Above the battery of a small classroom robot, a flat mounting surface of at least 120 cm² must hold a controller, sensors and a 9 g servo, with bare solder joints lying on it. It rests on four M3-tapped posts, 5 mm across flats, which from its centre stand at X -56, Y ±29.3 and at X 42.5, Y -22 and 29.3; the servo's 23 x 12 mm body drops through at X 57 with its long side across, its fixing screws lie about 28 mm apart, and motor plugs of 7.5 x 7.3 x 5 mm come up near the middle. It carries 20 N, at worst midway between the posts, in dry rooms, and 3,000 are needed a year.

Bare solder joints call for an insulating plate, so this is 3 mm frosted acrylic. Laser cutting makes every opening in one pass, so the many holes need no tooling.

The plate is 148 x 100 mm. With 20 N at the middle of the 98.5 mm span, the moment is 493 N mm. Beside the centre hole about 70 mm of width is left, so the stress is 493 / (70 x 9 / 6) = 4.7 MPa, low for acrylic.

The post holes are 3.2 mm and keep at least 3 mm of material to the next opening, because acrylic cracks from thin edges. The servo window is 12.5 x 23.5 mm, with a 4 mm slot running out to 31 mm for the servo's screws. These must be M2, each with a nut and a 5 mm washer under the plate: the self-tapping screws that come with such a servo, about 2 mm thick, find no hold in the slot, and a bare M2 nut, 4 mm across flats, slips into it. A 17 mm centre hole passes the plugs. Slots and 5 mm holes over the rest take M3 screws, with washers, for boards of various sizes.

CAD program (build123d, mm):

```python
"""Deck."""

from build123d import *

M3_CLEAR = 3.2
EDGE_SLOT_Y = 29.3
BOARD_HOLE_Y = 22
POST_HOLE = (42.5, -BOARD_HOLE_Y)
DECK, DECK_CORNER, DECK_THICK = (148, 100), 8, 3
DECK_CENTRE_D, DECK_HOLE_D = 17, 5
DECK_HOLE_PAIRS = ((-47, 35), (-40, 40.5), (-33.5, 45), (-24, 29.5), (-19.5, 22), (-30.5, 15), (30, 15), (25, 29.2), (33.5, 45), (40, 40.5), (47, 35))
DECK_HOLES = ((-60, 0), (-40, 0), (-4, -22), (9, 22))
CORNER_SLOT, CORNER_SLOT_WIDTH = ((52.5, 45.5), (62.5, 32.5)), 5
CORNER_HOLES, CORNER_HOLE_D = ((63.8, 41.3), (66.8, 43.7)), 4.5
SIDE_Y, SIDE_SLOT, SIDE_WINDOW, SIDE_WINDOW_X = 38.5, (20, 5), (15, 10), 20.5
SERVO_X, SERVO_WINDOW, SERVO_NOTCH = 57, (12.5, 23.5), (4, 31)  # takes an SG90 servo
CROSS_SLOT, CROSS_SLOT_OFFSET = (4.5, 30), 10.3
CUT_CORNER = 0.8
REAR_POST_X = -56
POSTS = ((REAR_POST_X, -EDGE_SLOT_Y), (REAR_POST_X, EDGE_SLOT_Y), POST_HOLE, (POST_HOLE[0], EDGE_SLOT_Y))


def both_sides(points):
    return [(x, side * y) for x, y in points for side in (1, -1)]


def deck_outline():
    corners = [(sx, sy) for sx in (1, -1) for sy in (1, -1)]
    with BuildSketch(mode=Mode.PRIVATE) as deck:
        RectangleRounded(*DECK, DECK_CORNER)
        Circle(DECK_CENTRE_D / 2, mode=Mode.SUBTRACT)
        with Locations(*POSTS):
            Circle(M3_CLEAR / 2, mode=Mode.SUBTRACT)
        with Locations(*DECK_HOLES, *both_sides(DECK_HOLE_PAIRS)):
            Circle(DECK_HOLE_D / 2, mode=Mode.SUBTRACT)
        for sx, sy in corners:
            (x0, y0), (x1, y1) = CORNER_SLOT
            SlotCenterPoint((sx * (x0 + x1) / 2, sy * (y0 + y1) / 2), (sx * x1, sy * y1), CORNER_SLOT_WIDTH, mode=Mode.SUBTRACT)
            with Locations(*[(sx * x, sy * y) for x, y in CORNER_HOLES]):
                Circle(CORNER_HOLE_D / 2, mode=Mode.SUBTRACT)
        with Locations(*both_sides([(0, SIDE_Y)])):
            RectangleRounded(*SIDE_SLOT, CUT_CORNER, mode=Mode.SUBTRACT)
        with Locations(*both_sides([(SIDE_WINDOW_X, SIDE_Y)])):
            RectangleRounded(*SIDE_WINDOW, CUT_CORNER, mode=Mode.SUBTRACT)
        with Locations((SERVO_X, 0)):
            RectangleRounded(*SERVO_WINDOW, CUT_CORNER, mode=Mode.SUBTRACT)
            SlotOverall(SERVO_NOTCH[1], SERVO_NOTCH[0], rotation=90, mode=Mode.SUBTRACT)
            with GridLocations(2 * CROSS_SLOT_OFFSET, 0, 2, 1):
                SlotOverall(CROSS_SLOT[1], CROSS_SLOT[0], rotation=90, mode=Mode.SUBTRACT)
    return deck.sketch


with BuildPart() as deck:
    extrude(deck_outline(), DECK_THICK)

result = deck.part
```
